- This gear passes drive between a wheel axle and the gear train in the side of a sewer crawler.
- It meshes with a 50-tooth spur gear of module 1, 20 degrees, 8 mm wide, at 44 mm between centres.
- The axle measures 15.006 mm and has a 5 mm wide key, 8 long, standing 2 mm proud.
- On one side a 20 mm collar on the axle touches the gear's face. On the other, 9 mm from that collar, lies a 6002 bearing. Only its inner ring, 20.5 mm across, may be touched.
- The case wall curves round the gear at a radius of 20.6 mm.
- Torque: 7.8 N m, peak 12, in both directions.
- It runs greased in dry gas, at about 40 rpm.
- Needed: 480 a year.

A centre distance of 44 mm at module 1 leaves 88 - 50 = 38 teeth. The tips then run at a radius of 20, which clears the case by 0.6 mm.

At peak the teeth carry 12 / 0.019 = 632 N. Over a face of 8 mm, with a form factor of 0.38, the root sees about 208 MPa. That suits 42CrMo4, so I turn the blank, hob it and blacken it, without case hardening.

The bore is 15.04, an easy slide over the axle. The keyway reaches 2.3 mm into the hub and still leaves more than 7 mm of steel under the tooth roots. The toothed part fills 8 of the 9 mm between collar and bearing. A boss 1 mm high and 19 across takes up the rest, and stays on the inner ring.

CAD program (build123d, mm):

```python
"""Axle gear."""

from math import acos, cos, degrees, pi, radians, sin, sqrt, tan
from build123d import *

HULL_W = 104
SPUR_MODULE = 1
AXLE_TEETH = 38
SPUR_W = 8
GEAR_FLOOR = 42
AXLE_D = 15
GEAR_KEY = (5, 8, 3, 2.3)
GEAR_BOSS_D = 19  # bears on the inner ring of its bearing
GEAR_MID = (GEAR_FLOOR + HULL_W / 2) / 2


def polar(radius, angle, centre=(0, 0)):
    return centre[0] + radius * cos(radians(angle)), centre[1] + radius * sin(radians(angle))


def trace(corners):
    """Runs (start, end, middle or None) round corners. A third number rounds the corner, or chamfers it if negative; a fourth reaches it on an arc of that radius."""
    runs, cuts = [], []
    for k, corner in enumerate(corners):
        before, here, after = (Vector(*corners[(k + step) % len(corners)][:2]) for step in (-1, 0, 1))
        size = corner[2] if len(corner) > 2 else 0
        back, on = (before - here).normalized(), (after - here).normalized()
        half = radians(back.get_angle(on)) / 2
        reach = size / tan(half) if size > 0 else -size
        middle = here + (back + on).normalized() * (size / sin(half) - size) if size > 0 else None
        cuts.append((here + back * reach, here + on * reach, middle))
    for k, (start, end, middle) in enumerate(cuts):
        last, bulge = cuts[k - 1][1], None
        if len(corners[k]) > 3:
            chord, radius = start - last, corners[k][3]
            bulge = (last + start) / 2 + chord.cross(Vector(0, 0, 1)).normalized() * (radius - sqrt(radius**2 - chord.length**2 / 4))
        runs += [(last, start, bulge), (start, end, middle)]
    return [run for run in runs if (run[1] - run[0]).length > 1e-6]


def outline(corners):
    """A sketch through the corners."""
    with BuildSketch() as sketch:
        with BuildLine():
            for start, end, middle in trace(corners):
                Line(start, end) if middle is None else ThreePointArc(start, middle, end)
        make_face()
    return sketch.sketch


def section(corners):
    """The half section (radius, height) of a round piece."""
    return Plane.XZ * outline(corners)


def both_sides(corners):
    """Half an outline, completed by its mirror image in x."""
    return corners + [(c[0], -c[1], *c[2:]) for c in reversed(corners) if c[1]]


def panel(span, width, radius, grow=0):
    """Corners of a rounded rectangle that runs from span[0] to span[1]."""
    return both_sides([(span[1] + grow, width / 2 + grow, radius + grow), (span[0] - grow, width / 2 + grow, radius + grow)])


def flank(radius, pitch_radius, teeth, backlash):
    """Half the angle that a 20 degree involute tooth spans at this radius."""
    involute = lambda r: tan(a := acos(min(pitch_radius * cos(radians(20)) / r, 1))) - a
    return degrees(pi / (2 * teeth) - backlash / (2 * pitch_radius) + involute(pitch_radius) - involute(radius))


def toothed(teeth, levels, phase=0):
    """A sketch of teeth whose flanks pass through levels (radius, half angle), from root to tip."""
    with BuildSketch() as sketch:
        with BuildLine():
            for k in range(teeth):
                middle, step = phase + 360 * k / teeth, 360 / teeth
                up, down = ([polar(r, middle + side * half) for r, half in levels] for side in (-1, 1))
                for points in (up, down):
                    ThreePointArc(*points[-3:])
                    if len(points) > 3:
                        Line(*points[:2])
                ThreePointArc(up[-1], polar(levels[-1][0], middle), down[-1])
                Line(down[0], polar(levels[0][0], middle + step - levels[0][1]))
        make_face()
    return sketch.sketch


def backlash_of(module):
    return 0.08 * module


def spur(module, teeth, backlash=None, tip=1):
    """A sketch of a spur gear, with a tooth on +x."""
    pitch = module * teeth / 2
    root, tip, base = pitch - 1.25 * module, pitch + tip * module, pitch * cos(radians(20))
    radii = [root, base, pitch, tip] if base > root + 0.2 * module else [root, pitch, tip]
    return toothed(teeth, [(r, flank(r, pitch, teeth, backlash or backlash_of(module))) for r in radii])


def gear_rim(module, teeth, low, width):
    """The two corners of a gear's blank at its tip circle."""
    return [(module * (teeth / 2 + 1), low), (module * (teeth / 2 + 1), low + width)]


def gaps(module, teeth):
    """A sketch of what the hob takes from a blank."""
    with BuildSketch() as sketch:
        Circle(module * (teeth / 2 + 2))
        add(spur(module, teeth, tip=1.1), mode=Mode.SUBTRACT)
    return sketch.sketch


def keyway(key, bore):
    """Corners of a hub's keyway on +x."""
    return panel((0, bore / 2 + key[3]), key[0], 0)


AXLE_GEAR = [(AXLE_D / 2 + 0.02, GEAR_FLOOR - GEAR_MID), (GEAR_BOSS_D / 2, GEAR_FLOOR - GEAR_MID), (GEAR_BOSS_D / 2, -SPUR_W / 2), *gear_rim(SPUR_MODULE, AXLE_TEETH, -SPUR_W / 2, SPUR_W), (AXLE_D / 2 + 0.02, SPUR_W / 2, -0.4)]

with BuildPart() as gear:
    revolve(section(AXLE_GEAR), Axis.Z)
    extrude(gaps(SPUR_MODULE, AXLE_TEETH), SPUR_W / 2, both=True, mode=Mode.SUBTRACT)
    extrude(outline(keyway(GEAR_KEY, AXLE_D)), SPUR_W, both=True, mode=Mode.SUBTRACT)

result = gear.part
```
